- One foot of a welded robot track. It passes the bed's load to a plate on the floor and allows levelling.
- Datum: axis of the M16 levelling screw; beam underside is z = 0; "inward" is toward the bed's centre.
- The beam covers 36 to 236 mm inward. A cross member, 100 mm wide, ends at 236 mm inward and spans z = -20 to 30.
- Two M16 hold-down studs stand 42 mm to each side of the levelling screw, along the bed.
- Two upright gussets, 10 mm thick, join it to the beam's outer face at 72 mm to each side.
- Shims, 0 to 18 mm thick, fill the gap to the floor plate.
- The rail runs 136 mm inward. The worst load is 50 kN down or 40 kN up.
- Required: 1,440 a year.

A flat plate can do the levelling, clamping and load-bearing, so the foot is laser-cut from 20 mm S235 and welded under the beam. Its thickness brings its underside level with the cross member's, and its inner edge meets that member's end for welding.

The plate is 160 mm wide and 265 mm long. It supports the beam's full width and runs 29 mm beyond the levelling screw.

When the bed lifts, the studs pull down 36 mm outside the beam. Without any help from the gussets, the plate would see 40,000 × 36 / (160 × 20² / 6) = 135 MPa at the beam's face.

The centre hole is tapped M16 for the levelling screw. The two stud holes are 18 mm, so the foot can rise and tilt slightly on its studs while it is levelled.

The model, in FreeCAD:

```python
"""Foot plate. The levelling screw stands on the origin; +y points outward. Here z = 0 is the plate's underside, and the beam's underside lies at z = 20."""

import FreeCAD as App
import Part
from FreeCAD import Vector

FOOT_W, FOOT_T, FOOT_OUT = 160, 20, 560
BOLT_Y, HOLD_X, HOLD_D = 531, 42, 18  # a levelling screw between two hold-down studs
BEAM_W = 100
BEAM_Y = 395
BEAM_IN = BEAM_Y - BEAM_W

foot = Part.makeBox(FOOT_W, FOOT_OUT - BEAM_IN, FOOT_T, Vector(-FOOT_W / 2, BEAM_IN - BOLT_Y, 0))
foot = foot.makeFillet(2, [e for e in foot.Edges if e.BoundBox.ZLength > FOOT_T / 2])

holes = [Part.makeCylinder(16 / 2, FOOT_T + 2, Vector(0, 0, -1))]
for x in (-HOLD_X, HOLD_X):
    holes.append(Part.makeCylinder(HOLD_D / 2, FOOT_T + 2, Vector(x, 0, -1)))
foot = foot.cut(holes)

result = foot
Part.show(result)
```
